Last gear of a trolley's wheel drive; it turns the wheel's shaft. Distances run inward from the face of the shaft's bearing.

- Meshes with a hardened 14-tooth pinion: module 1.25, 20°, profile shift +0.25, centres 43.75 mm apart, teeth from 9 to 24 mm.
- Sits on a 15 mm shaft with a 5 x 5 x 20 key from 2 to 22 mm, 3 mm deep in the shaft.
- Held between the bearing's inner ring (20.4 mm across its land) and a circlip at 23.5 mm.
- A 61.3 mm gear on the pinion's shaft turns close by, from 1 to 9 mm.
- Case: 78 mm across.
- Torque 12.8 N m at peak driving, 14 N m when the parking brake holds; 171 rpm, in grease.
- 10,000 a year.

With 14 teeth on the pinion, centres of 43.75 mm call for 56 here. A shift of -0.25 balances the pinion's. The teeth are 14 mm wide, from 9.5 to 23.5 mm, which clears the neighbouring gear by 0.5 mm.

At 14 N m the tooth force is 14 / 0.035 = 400 N. On so small a pinion that gives about 680 MPa of contact stress, too much for soft steel. I choose 16MnCr5, hobbed and case-hardened, with the bore ground afterwards because hardening moves it.

A hub carries the key over its full length and reaches the bearing. It is 25 mm across, because the other gear's teeth pass 13.1 mm from the shaft's axis. Its last 1 mm is turned down to 19 mm, so that it touches only the inner ring. The keyway is broached 5.05 mm wide; the key presses on it with about 62 MPa. The keyway also sets the shape of that end. Its floor lies 9.8 mm from the axis and its corners 10.12 mm, so a taper to 20 mm would leave a sliver over it at most 0.2 mm thick, which hardening makes brittle and which could chip off into the teeth. With a radius of 9.5 mm, the step lets the keyway run out open. The wall over it starts 1 mm from the bearing and is 2.4 mm thick at the corners, and the key, which begins at 2 mm, loses no support.

The part in FreeCAD (millimetres):

```python
"""Output gear. z runs outward along the shaft; the bearing's face, from which the brief counts inward, is at z = 32."""

import math
import FreeCAD as App
import Part
from FreeCAD import Vector

SECOND_STAGE = dict(module=1.25, pinion=14, wheel=56, shift=0.25)
BACKLASH = 0.06  # off each wheel's teeth
OUTPUT_GEAR_SPAN = (8.5, 22.5)
AXLE_BEARINGS = (32, 133)
SHAFT_D = 15
OUTPUT_BORE, OUTPUT_HUB = SHAFT_D, [(12.5, AXLE_BEARINGS[0] - 1), (9.5, AXLE_BEARINGS[0])]  # the keyway runs out open through the step, and leaves no sliver
OUTPUT_KEY = dict(width=5, length=20, at=20, deep=3, hub=2.3, slot=5.05)  # DIN 6885


def polar(r, angle, z=0):
    return Vector(r * math.cos(math.radians(angle)), r * math.sin(math.radians(angle)), z)


def tip_d(stage, which):
    return stage["module"] * (stage[which] + 2 + 2 * tooth_shift(stage, which))


def tooth_shift(stage, which):
    return stage["shift"] if which == "pinion" else -stage["shift"]


def spline(points):
    curve = Part.BSplineCurve()
    curve.interpolate(points)
    return curve.toShape()


def gear_outline(stage, which, z):
    """Involute teeth of 20 degrees, the first one on +x."""
    m, teeth, shift, angle = stage["module"], stage[which], tooth_shift(stage, which), math.radians(20)
    pitch = m * teeth / 2
    base, tip, root = pitch * math.cos(angle), tip_d(stage, which) / 2, pitch - m * (1.25 - shift)
    half = (m * (math.pi / 2 + 2 * shift * math.tan(angle)) - BACKLASH) / (2 * pitch) + math.tan(angle) - angle
    foot = max(base, root + 0.3 * m)
    radii = [foot + (tip - foot) * k / 4 for k in range(5)]
    flank = [(r, math.degrees(half - math.tan(math.acos(base / r)) + math.acos(base / r))) for r in radii]
    heel = flank[0][1] + math.degrees(0.12 * m / root)
    edges = []
    for mid in (360 * k / teeth for k in range(teeth)):
        up, down = ([polar(r, mid + s * a, z) for r, a in flank] for s in (-1, 1))
        before, after, onward = (polar(root, mid + a, z) for a in (-heel, heel, 360 / teeth - heel))
        edges += [Part.LineSegment(before, up[0]).toShape(), spline(up), Part.Arc(up[-1], polar(tip, mid, z), down[-1]).toShape(),
                  spline(down[::-1]), Part.LineSegment(down[0], after).toShape(), Part.LineSegment(after, onward).toShape()]
    return Part.Face(Part.Wire(edges))


def keyed_bore(key, d, z0, z1):
    bore = Part.makeCylinder(d / 2, z1 - z0, Vector(0, 0, z0))
    keyway = Part.makeBox(d / 2 + key["hub"], key["slot"], z1 - z0, Vector(0, -key["slot"] / 2, z0))
    return bore.fuse(keyway)


z0, z1 = OUTPUT_GEAR_SPAN
gear = gear_outline(SECOND_STAGE, "wheel", z0).extrude(Vector(0, 0, z1 - z0))
bottom = z1
for radius, top in OUTPUT_HUB:
    gear = gear.fuse(Part.makeCylinder(radius, top - bottom, Vector(0, 0, bottom)))
    bottom = top
gear = gear.removeSplitter()
gear = gear.cut(keyed_bore(OUTPUT_KEY, OUTPUT_BORE, z0, AXLE_BEARINGS[0])).removeSplitter()

result = gear
Part.show(result)
```
